A small camera aeroplane has an opening in the top of its foam pod, over the electronics, and needs a lid that a hand can lift off in the field. Measured aft from the nose tip (y), up from the ground (z) and out from the centre plane (x), the opening's flat seat lies at z 95 from y 328 to 418, and its ends slope out to y 314 and 426 at z 135. The lid carries on the pod's skin, whose top is at z 115 at y 360 and z 105 at y 405; the pod's wall is 7 mm. Magnets 5 mm across and 2 mm thick lie flush in the seat at x ±26, y 338 and at x 0, y 412. A knob with a 3 mm stem goes in at y 400, and leads below rise to z 102. Suction reaches about 2 N, and 3,000 are needed a year.

The lid has to match the pod's skin and weigh almost nothing, so it is steam moulded in the same polypropylene foam and hollowed to the same 7 mm wall. That leaves room for the leads.

Its rim is flat at z 95. Three pockets, 5 mm across and 2 mm deep, take magnets that face those in the seat. The ends follow the opening's slopes with a 0.6 mm gap, so the lid lifts straight up without rubbing.

Magnets hold it down but don't centre it well. Two lips therefore reach 3.5 mm below the seat, from y 366 to 392, and drop in just inside the pod's walls. They taper by 3° to find their place. A blind 3 mm hole takes the knob's stem, since smooth foam gives fingers no grip.

The model, in build123d:

```python
"""Rear hatch."""

import math
from functools import cache
from build123d import *

SKIN_DRAFT = 2
POD = [
    (0, 5, 56, 59, 64, 2.2, 2.2), (4, 13, 47, 58, 72, 2.3, 2.2), (14, 23, 33, 57, 81, 2.5, 2.2), (32, 33, 19, 54, 92, 3, 2.15),
    (56, 40, 12, 52, 102, 3.5, 2.15), (88, 44, 9.5, 51, 112, 3.8, 2.15), (125, 46, 8, 51, 118, 3.8, 2.2), (180, 47, 8, 52, 123, 3.7, 2.25),
    (245, 45, 9, 56, 125, 3.4, 2.3), (305, 41, 18, 64, 123, 2.9, 2.3), (360, 33, 36, 73, 115, 2.5, 2.3), (405, 23, 56, 80, 105, 2.3, 2.2),
    (434, 14, 70, 84, 97, 2.1, 2.1), (446, 8, 77, 85, 92, 2, 2), (449, 3, 82, 85, 88, 2, 2),
]
FOAM_WALL = 7
BAY_END = 406
HATCH_GAP = 0.6
REAR_HATCH_Z, TOP_HATCH_Z = 95, 218.5
REAR_HATCH = [(328, REAR_HATCH_Z), (418, REAR_HATCH_Z), (426, 135), (314, 135)]
REAR_HATCH_LIP, LIP_Z = [(20.3, 366), (13.5, 392), (9, 392), (15.8, 366)], (102, 91.5)  # (x, y): it drops in beside the wall and centres the hatch
KNOB_Y = 400
KNOB_Z = 107.5
KNOB_STEM_D = 3
KNOB_STEM_L = 6
MAGNET_D, MAGNET_H = 5, 2
MAGNETS = {"rear": [(26, 338, REAR_HATCH_Z), (-26, 338, REAR_HATCH_Z), (0, 412, REAR_HATCH_Z)], "top": [(0, 220, TOP_HATCH_Z), (0, 255, TOP_HATCH_Z)]}


def curve(rows, sizes):
    """Gives the row at any share 0..1 of a smooth curve through rows that never overshoots them; the first `sizes` columns after the station set the pace."""
    steps = [math.hypot(b[0] - a[0], max(abs(v - u) for u, v in zip(a[1 : sizes + 1], b[1 : sizes + 1]))) for a, b in zip(rows, rows[1:])]
    rates = [[(v - u) / h for u, v in zip(a, b)] for a, b, h in zip(rows, rows[1:], steps)]
    slopes = [rates[0], *([2 * p * q / (p + q) if p * q > 0 else 0 for p, q in zip(a, b)] for a, b in zip(rates, rates[1:])), rates[-1]]

    def row(share):
        s, k = share * sum(steps), 0
        while k < len(steps) - 1 and s > steps[k]:
            s, k = s - steps[k], k + 1
        t, h = s / steps[k], steps[k]
        return tuple((1 + 2 * t) * (1 - t) ** 2 * a + t * (1 - t) ** 2 * h * p + t * t * (3 - 2 * t) * b + t * t * (t - 1) * h * q for a, b, p, q in zip(rows[k], rows[k + 1], slopes[k], slopes[k + 1]))

    return row


def even(rows, count, sizes=4):
    row = curve(rows, sizes)
    return [row(k / (count - 1)) for k in range(count)]


def row_at(rows, station, sizes=4):
    row, low, high = curve(rows, sizes), 0, 1
    for _ in range(40):
        low, high = ((low + high) / 2, high) if row((low + high) / 2)[0] < station else (low, (low + high) / 2)
    return row(low)


def inset(rows, wall, first, last):
    """Rows of the room inside a wall, from station first to last."""
    out = []
    for y in [first, *(r[0] for r in rows if first + 2 < r[0] < last - 2), last]:
        here, before, after = (row_at(rows, y + step) for step in (0, -1, 1))
        w, low, _, top = (wall * math.hypot(1, (after[i] - before[i]) / (after[0] - before[0])) for i in (1, 2, 3, 4))
        out.append((y, here[1] - w, here[2] + low, here[3], here[4] - top, *here[5:]))
    return out


def hoop(row, parting, side):
    """A body's section across y. parting "x": two halves that meet at x = 0, "z": at the widest line; both lean in from there for draft. side 1 or -1 keeps one half."""
    y, w, low, mid, top, n_low, n_top = row
    lean = math.tan(math.radians(SKIN_DRAFT))

    def point(angle):
        c, s = math.cos(math.radians(angle)), math.sin(math.radians(angle))
        h, n = (top - mid, n_top) if s > 0 else (mid - low, n_low)
        r = (abs(c) ** n + abs(s) ** n) ** (-1 / n)
        u, v = r * c, r * s
        return Vector(w * u, y, mid + v * (h - lean * w * abs(u))) if parting == "x" else Vector(u * (w - lean * h * abs(v)), y, mid + v * h)

    edges = []
    for start in (-90, 90) if parting == "x" else (0, 180):
        points = [point(start + 180 * k / 16) for k in range(17)]
        way = 1 if start <= 0 else -1
        ends = [Vector(way, 0, way * lean), Vector(-way, 0, way * lean)] if parting == "x" else [Vector(-way * lean, 0, way), Vector(-way * lean, 0, -way)]
        ends = [ends[0] * (points[1] - points[0]).length * 0.98, ends[1] * (points[-1] - points[-2]).length * 0.98]
        edges.append(Edge.make_spline(points, ends, parameters=list(range(17)), scale=False))
    half = edges[side < 0]
    return Wire([half, Edge.make_line(half @ 1, half @ 0)] if side else edges)


def body(rows, parting="x", side=0, count=26):
    """A smooth solid along y through rows (y, half width, bottom, widest line, top, fullness below, fullness above)."""
    return Solid.make_loft([hoop(row, parting, side) for row in even(rows, count)])


def outline(points, radius=0.0):
    """A flat face through corner points, its corners rounded."""
    if sum(a[0] * b[1] - a[1] * b[0] for a, b in zip(points, [*points[1:], points[0]])) < 0:
        points = points[::-1]
    face = Face(Wire.make_polygon(points))
    return face.fillet_2d(radius, face.vertices()) if radius else face


def prism(plane, face, start, end, taper=0.0):
    """The face, drawn on the plane, from start to end along its normal; it narrows by taper degrees toward end."""
    face = outline(face) if isinstance(face, (list, tuple)) else face
    wire = face.outer_wire()
    if not taper:
        return Solid.extrude(plane.offset(start) * face, plane.z_dir * (end - start))
    far = wire.offset_2d(-abs(end - start) * math.tan(math.radians(taper)), kind=Kind.INTERSECTION)
    return Solid.make_loft([plane.offset(start) * wire, plane.offset(end) * far], ruled=True)


def rod(start, end, d, d_end=None):
    """A cylinder, or a cone, from point to point."""
    way = Vector(end) - Vector(start)
    plane = Plane(start, z_dir=way)
    return Solid.make_cone(d / 2, d_end / 2, way.length, plane) if d_end and d_end != d else Solid.make_cylinder(d / 2, way.length, plane)


SIDE = Plane.YZ  # drawn in (y, z), normal +x
PLAN = Plane.XY  # drawn in (x, y), normal +z


@cache
def pod(side=0):
    return body(POD, side=side, count=40)


@cache
def pod_inside(wall, first, last, side=0):
    return body(inset(POD, wall, first, last), side=side, count=24)


def magnet_pockets(hatch, way):
    return [rod((x, y, z - way), (x, y, z + way * MAGNET_H), MAGNET_D) for x, y, z in MAGNETS[hatch]]


def rear_hatch_lips():
    return [prism(PLAN, [(side * x, y) for x, y in REAR_HATCH_LIP], *LIP_Z, 3) for side in (1, -1)]


def rear_hatch_blank():
    (front, z), (back, _), (high_back, high), (high_front, _) = REAR_HATCH
    gap = HATCH_GAP
    with BuildPart() as blank:
        add(pod())
        add(prism(SIDE, [(front + gap, z), (back - gap, z), (high_back - gap, high), (high_front + gap, high)], -60, 60), mode=Mode.INTERSECT)
        add(rear_hatch_lips())
        add(rod((0, KNOB_Y, KNOB_Z - KNOB_STEM_L), (0, KNOB_Y, high), KNOB_STEM_D), mode=Mode.SUBTRACT)
    return blank.part


def rear_hatch_hollows():
    return [pod_inside(FOAM_WALL, 60, BAY_END) - rear_hatch_lips(), *magnet_pockets("rear", 1)]


with BuildPart() as hatch:
    add(rear_hatch_blank())
    add(rear_hatch_hollows(), mode=Mode.SUBTRACT)

result = hatch.part
```
